This part carries the door of a bicycle oil lamp on the lamp's flat side wall. Measure x forward and y outward from the lamp's middle, z up from the tank's foot.

- Wall: outer face at y = 25, x from -21 to 21, z from 30 to 83. A slot 3.3 mm high at z = 39, from the front edge back to x = 0, must stay open.
- Hinge pin: 2 mm, upright, at x = 19.9, y = 35.5.
- Door: its knuckles and stop tab turn round the pin between z = 53 and 76.8. At 125 degrees the tab, z = 58 to 72, must strike something 4.5 mm inward of the pin.
- Load: 6 N on the open door's rim, 78 mm from the pin.
- Looks: the opposite wall shows a panel raised 1 mm, its top 23 x 29 mm, centred at x = 0, z = 58.5. The sides should match.

It is enamelled with the lamp and gets warm. We need 30,000 a year.

The pin stands 10.5 mm off the wall, so the part is a plate on the wall with a leaf bent out at its front edge. I make it from 1 mm DC01 steel in a progressive die and spot weld it to the wall.

The leaf ends in two knuckles, each 6 mm high and curled 290 degrees to a 2.2 mm bore, at z = 47 to 53 and 77 to 83. Between them the leaf is cut back to 4.5 mm from the pin. The door's tab swings through this gap and lands on the back of the cut edge.

The load gives 6 x 78 = 468 N mm. At the roots of the two knuckles, 12 mm of height together, that is 6 x 468 / 12 = 234 MPa, about the steel's yield, so the stop is good for light pushes only. DC01 can yield from as little as 140 MPa, which 6 x 140 / 234 = 3.6 N on the rim brings about, so the part as drawn misses the 6 N and its knuckles may stay bent. Before it is made, the steel must change from DC01 to HC340LA, still 1 mm thick: it yields at about 340 MPa, 1.45 times the stress under the full load.

The plate starts at z = 40.8, just above the slot's edge at 40.65. The matching panel is pressed into it, with 45-degree walls.

CAD program (OpenSCAD, mm):

```openscad
// Hinge plate.

$fn = 96;
eps = 0.01;

DOOR_T = 1;
EYE_PLAY = 0.2;
BODY_D = 42;
BODY_W = 50;
FRONT = BODY_D / 2;
SIDE = BODY_W / 2;
PANEL_L = 23;
PANEL_H = 29;
PANEL_R = 2;
PANEL_Z = 58.5;
PANEL_RISE = 1;
PIN_D = 2;
KNUCKLE_L = 6;
KNUCKLE_R = (PIN_D + EYE_PLAY) / 2;
KNUCKLE_CURL = 290;
HINGE_X = FRONT - KNUCKLE_R;
HINGE_Y = 35.5;
HINGE_Z0 = 47;
HINGE_Z1 = 83;
HINGE_PLATE_L = 31;
HINGE_PLATE_Z = 40.8;
STOP_ROOM = 4.5;

// A flat top pressed out of the sheet, with walls at 45 degrees.
// The walls run on by eps below y.
module raised_panel(y) {
    translate([0, y - eps, PANEL_Z])
        rotate([-90, 0, 0])
            hull()
                for (x = [-1, 1], z = [-1, 1])
                    translate([x * (PANEL_L / 2 - PANEL_R), z * (PANEL_H / 2 - PANEL_R), 0])
                        cylinder(h = PANEL_RISE + eps, r1 = PANEL_R + PANEL_RISE + eps, r2 = PANEL_R);
}

// Points of an arc about a centre, from angle a0 to a1.
function arc(centre, r, a0, a1) =
    let (n = ceil($fn * abs(a1 - a0) / 360))
    [for (i = [0:n]) let (a = a0 + (a1 - a0) * i / n) centre + r * [cos(a), sin(a)]];

// Faces of the leg, and the centre of the bend at its foot
x_out = HINGE_X - KNUCKLE_R;
x_in = x_out - DOOR_T;
bend = [x_in - DOOR_T, SIDE + 2 * DOOR_T];
knuckle = [HINGE_X, HINGE_Y];
knuckle_out = KNUCKLE_R + DOOR_T;

module leaf() {
    translate([0, 0, HINGE_Z0])
        linear_extrude(HINGE_Z1 - HINGE_Z0)
            polygon(concat(
                [[0, SIDE]],
                arc(bend, 2 * DOOR_T, -90, 0),
                arc(knuckle, KNUCKLE_R, 180, 180 - KNUCKLE_CURL),
                arc(knuckle, knuckle_out, 180 - KNUCKLE_CURL, 180),
                arc(bend, DOOR_T, 0, -90),
                [[0, SIDE + DOOR_T]]
            ));
}

module stop_gap() {
    translate([HINGE_X, HINGE_Y, (HINGE_Z0 + HINGE_Z1) / 2])
        cube([2 * STOP_ROOM, 2 * STOP_ROOM, HINGE_Z1 - HINGE_Z0 - 2 * KNUCKLE_L], center = true);
}

module plate() {
    translate([0, SIDE + DOOR_T, HINGE_PLATE_Z])
        rotate([90, 0, 0])
            linear_extrude(DOOR_T)
                offset(r = PANEL_R)
                    translate([-HINGE_PLATE_L / 2 + PANEL_R, PANEL_R])
                        square([HINGE_PLATE_L - 2 * PANEL_R, HINGE_Z1 - HINGE_PLATE_Z - 2 * PANEL_R]);
}

difference() {
    union() {
        difference() {
            leaf();
            stop_gap();
        }
        plate();
        raised_panel(SIDE + DOOR_T);
    }
    // The hollow behind the panel
    raised_panel(SIDE);
}
```
